This part houses a suction fan and carries its motor. Datum: fan axis, housing floor z = 0; mm.

1. Impeller 68 across, top at z 8.1, running 1.7 above the floor at 22,000 rpm.
2. The motor hangs from a face at z 17.1: base 36 across, 8 mm spigot, three M2 screws on 14 radius. It sheds about 5 W and must stay out of the damp exhaust.
3. Exhaust leaves through slots at both ±x sides, 31 wide, between z 3.9 and 12.5, in a tower wall whose inside is at 42.3 radius at the floor and 41.5 at z 13.7. A foam frame needs a 1 mm gap there; up to z 3.4 the floor plate's own sill backs it.
4. 2.6 mm screws at (±27, ±33), through the floor plate into posts below. A ring on the plate, 36.75 in radius and 1.2 high, centres this part, for the inlet's collar stands in the impeller's eye with only 0.4 all round.
5. Room above: z 20.9 within 33 radius, 14.1 from there to 36, 15.7 beyond, but 11.7 under bosses 4.6 across at (±29, ±29).
6. A hand may press on the cap above; the impeller must not touch.
7. 60,000 a year.

Stiffness decides this part, because the motor hangs from it and only 1.7 mm separates impeller and floor. I use PA6-GF30 with 1.6 mm walls.

The drum is 38.5 mm in radius outside, which leaves 2.9 mm round the impeller and 0.15 mm round the floor plate's ring. Its roof lies at 13.7 mm. A hat of 21 mm radius rises from it to 18.7 mm and holds the motor. Eight ribs tie hat to roof, so a push from above bends it less.

Eight windows in the hat's wall let air from outside the exhaust reach the motor, and its lead leaves by one of them. They lean 3 degrees, so the mould can shut on itself there without a slide.

On each side a spout 39.6 mm wide, with a 33.4 mm opening, follows the tower's taper at 1 mm distance. Its broad lip gives the foam frame a seat beside and above the slots. Four ears take the screws.

CAD program (build123d, mm):

```python
"""Fan cover. The housing floor, z = 0 in the brief, lies at Z_FAN_FLOOR = 39.3 here."""

from math import acos, degrees, radians, tan
from build123d import *

DRAFT = 1
SHUT_OFF = 3
CORNER_R = 0.8
SCREW = 2.6
Z_EDGE = 39
Z_FLAT = 57
WALL = 2.2
TOWER_R = 44.5
TOWER_TOP_R = 43.5
EAR_R = 3.4
Z_FAN_FLOOR = 39.3
FAN_SCREWS = [(x, y) for x in (27, -27) for y in (33, -33)]
FAN_R = 38.5
FAN_WALL = 1.6
Z_FAN_EAR = 41.1
Z_FAN_ROOF = 53
HAT_R = 21
Z_HAT = 58
SPOUT_W = 39.6
SPOUT_BORE = 33.4
FAN_LEAD_TURN = 237
ROOF_RIBS = 8
ROOF_RIB_R = 31.5
SPOUT_GAP = 1
Z_SPOUT_FOAM = (39.6, 54.8)
FAN_BOLT_R = 14
FAN_BOLTS = 3
CUT = Mode.SUBTRACT


def lean(height, draft=DRAFT):
    return abs(height) * tan(radians(draft))


def outline(circles, grow=0):
    """The face inside a belt laid anticlockwise round circles (x, y, r); a negative r is a hollow."""
    rings = [(Vector(x, y), r + grow) for x, y, r in circles]
    if len(rings) == 1:
        return Face(Wire.make_circle(rings[0][1], Plane(rings[0][0])))
    runs = []
    for (a, ra), (b, rb) in zip(rings, rings[1:] + rings[:1]):
        side = (ra - rb) / (b - a).length
        out = (b - a).normalized().rotate(Axis.Z, -degrees(acos(side if abs(side) < 1 - 1e-9 else round(side))))
        runs.append((a + out * ra, b + out * rb, out.rotate(Axis.Z, 90)))
    edges = []
    for (start, end, way), (onward, _, _) in zip(runs, runs[1:] + runs[:1]):
        edges += [Edge.make_line(start, end)] if (end - start).length > 1e-4 else []
        edges.append(Edge.make_tangent_arc(end, way, onward))
    return Face(Wire(edges))


def oblong(width, length, r, x=0, y=0):
    """Corner circles of a rounded rectangle, or of a slot."""
    corners = [(x + sx * (width / 2 - r), y + sy * (length / 2 - r), r) for sx, sy in ((1, -1), (1, 1), (-1, 1), (-1, -1))]
    return list(dict.fromkeys(corners))


def disc(r, x=0, y=0):
    return [(x, y, r)]


def bar(a, b, thickness):
    return [(*a, thickness / 2), (*b, thickness / 2)]


def drafted(circles, z0, z1, grow=0, draft=DRAFT, mode=Mode.ADD):
    """A pad, rib or pocket that has its outline at z0 and narrows toward z1."""
    ends = [Pos(0, 0, z) * outline(circles, g).outer_wire() for z, g in ((z0, grow), (z1, grow - lean(z1 - z0, draft)))]
    add(Solid.make_loft(ends, ruled=True), mode=mode)


def dished(circles, z0, z1, r, grow=0, draft=DRAFT, mode=Mode.ADD):
    """A drafted cup or pocket whose edge at z1 is rounded."""
    with BuildPart() as body:
        drafted(circles, z0, z1, grow, draft)
        fillet(edges_at(body, z1), r)
    add(body.part, mode=mode)


def straight(circles, z0, z1, grow=0, mode=Mode.ADD):
    add(Solid.extrude(Pos(0, 0, z0) * outline(circles, grow), (0, 0, z1 - z0)), mode=mode)


def revolved(*profile, arc=360, mode=Mode.ADD):
    """A half section of points (r, z) or (r, z, corner radius), turned about Z."""
    with BuildSketch(Plane.XZ) as section:
        Polygon(*[point[:2] for point in profile], align=None)
        for r, z, radius in [point for point in profile if len(point) == 3]:
            fillet(section.vertices().sort_by_distance((r, z))[0], radius)
    add(Solid.revolve(section.sketch.face(), arc, Axis.Z).rotate(Axis.Z, -(arc % 360) / 2), mode=mode)


def clearance(screw, z0, z1):
    straight(disc(screw / 2 + 0.15), z0, z1, mode=CUT)


def edges_at(builder, z, select=Select.ALL):
    return builder.edges(select).filter_by(lambda edge: abs(edge.bounding_box().min.Z - z) < 0.01 and edge.bounding_box().size.Z < 0.01)


def tower_r(z):
    return TOWER_TOP_R + (Z_FLAT - z) * (TOWER_R - TOWER_TOP_R) / (Z_FLAT - Z_EDGE)


def spout_r(z):
    """The spouts' ends follow the tower's wall."""
    return tower_r(z) - WALL - SPOUT_GAP


def spout_lip(z0, z1):
    revolved((spout_r(z0) - 1.4, z0), (spout_r(z0), z0), (spout_r(z1), z1), (spout_r(z0) - 1.35, z1))


def spout_way(mode=CUT):
    drafted(oblong(2 * TOWER_R, SPOUT_BORE, 1), Z_FAN_FLOOR, Z_FAN_ROOF - FAN_WALL, mode=mode)


def hat_windows(mode=CUT):
    """The impeller's back draws dry air from outside this cover in through these, and over the motor; the motor's lead leaves by one."""
    turns = [turn for turn in range(0, 360, 360 // ROOF_RIBS) if abs(turn - FAN_LEAD_TURN) > 180 / ROOF_RIBS]
    with Locations(*[Rot(0, 0, turn) for turn in (*turns, FAN_LEAD_TURN)]):
        drafted(oblong(4, 7, 1, HAT_R - 1), Z_FAN_ROOF, Z_HAT, draft=-SHUT_OFF, mode=mode)


with BuildPart() as cover:
    revolved((0, Z_FAN_FLOOR), (spout_r(Z_FAN_FLOOR), Z_FAN_FLOOR), (spout_r(Z_FAN_ROOF), Z_FAN_ROOF), (0, Z_FAN_ROOF))
    spout_lip(Z_FAN_ROOF, Z_SPOUT_FOAM[1])
    drafted(oblong(2 * TOWER_R, SPOUT_W, 1), Z_FAN_FLOOR, Z_SPOUT_FOAM[1], mode=Mode.INTERSECT)
    revolved((0, Z_FAN_FLOOR), (FAN_R, Z_FAN_FLOOR), (FAN_R - lean(Z_FAN_ROOF - Z_FAN_FLOOR), Z_FAN_ROOF, CORNER_R + FAN_WALL), (HAT_R + 0.1, Z_FAN_ROOF, CORNER_R),
             (HAT_R, Z_HAT, 1.5), (0, Z_HAT))
    for x, y in FAN_SCREWS:
        straight(bar((x, y), (0.85 * x, 0.85 * y), 2 * EAR_R), Z_FAN_FLOOR, Z_FAN_EAR)
    with PolarLocations(0, ROOF_RIBS, 180 / ROOF_RIBS):  # a push on the cap must not lower the impeller onto the floor
        drafted(bar((HAT_R - 1, 0), (ROOF_RIB_R, 0), 1.2), Z_FAN_ROOF, Z_HAT - 2)
    dished(disc(FAN_R - FAN_WALL), Z_FAN_FLOOR, Z_FAN_ROOF - FAN_WALL, CORNER_R, mode=CUT)
    dished(disc(HAT_R - FAN_WALL + 0.1), Z_FAN_ROOF - FAN_WALL, Z_HAT - FAN_WALL, CORNER_R, mode=CUT)
    spout_way()
    hat_windows()
    straight(disc(4.08), Z_HAT - FAN_WALL, Z_HAT, mode=CUT)
    with PolarLocations(FAN_BOLT_R, FAN_BOLTS):
        clearance(2, Z_HAT - FAN_WALL, Z_HAT)
    with Locations(*FAN_SCREWS):
        clearance(SCREW, Z_FAN_FLOOR, Z_FAN_EAR)

result = cover.part
```
